A travelling nut in a water valve must slide 12.5 mm without turning, and this bush guides it; the hand torque that it resists is at most 13 N m, under water or oil at up to 150 °C. It sits in a 38 mm bore in an iron housing, open from below and ending at a shoulder (the datum) with a 34 mm hole, and the iron grips it for about the first 22 mm below that shoulder. The nut is a brass hexagon, 27 mm across flats with corners turned to 30 mm; it always passes up through the shoulder, and its full section begins 46 mm below the datum when the valve is shut and 33.5 mm below when open. Nothing else comes within 50 mm below the datum, and 3,000 bushes a year are needed.

The nut must stay fully guided at both ends of its travel, so the bush may reach at most 33.5 mm down. It is 32 mm long.

It is turned from hollow brass bar, C360, and a hexagon broach is pulled right through, which is why the hole has no step or floor. Brass also keeps the slide from rusting, though hot, aggressive water may draw zinc from this grade.

- **Hold.** The outside is 38.08 mm, a 0.08 mm press fit. The upper end is tapered over 1.5 mm to lead it in.
- **Slide.** The hexagon is 27.15 mm across flats. Pressing closes it by about 0.06 mm, which leaves about 0.09 mm of play.
- **Load.** The play lets the nut turn about 0.4° under 13 N m, so it bears near its six corners and not on whole flats. Once about 0.007 mm has worn away there, each corner bears on a strip 1 mm wide. Only the 22 mm that the iron grips carries load, since the hexagon below is not pressed closed and keeps 0.15 mm of play. The mean pressure is 13,000 / (6 × 22 × 1 × 6.04) = 16 MPa, low enough for a slow slide. New edges are pressed harder until they bed in.
- **Wall.** At the hexagon's corners it is 3.4 mm, and 2.9 mm at the tip of the taper, the thinnest place.

CAD program (CadQuery, mm):

```python
"""Guide bush. The nut slides in its hexagon. Z = 0 is the lower end; the upper end, at Z = 32, meets the housing's shoulder (the datum)."""

import math

import cadquery as cq

GUIDE_D, GUIDE_AF, GUIDE_L = 38, 27.15, 32  # the hexagon keeps the nut from turning
GUIDE_PRESS = 0.08

GUIDE_R = (GUIDE_D + GUIDE_PRESS) / 2
GUIDE_OUTSIDE = [(GUIDE_R - 0.5, GUIDE_L), (GUIDE_R, GUIDE_L - 1.5), (GUIDE_R, 0)]

hex_bar = (
    cq.Workplane("XY")
    .polygon(6, GUIDE_AF / math.cos(math.pi / 6))
    .extrude(GUIDE_L)
)

bush = (
    cq.Workplane("XZ")
    .polyline([(0, GUIDE_L), *GUIDE_OUTSIDE, (0, 0)])
    .close()
    .revolve(360, (0, 0, 0), (0, 1, 0))
    .cut(hex_bar)
)

result = bush
```
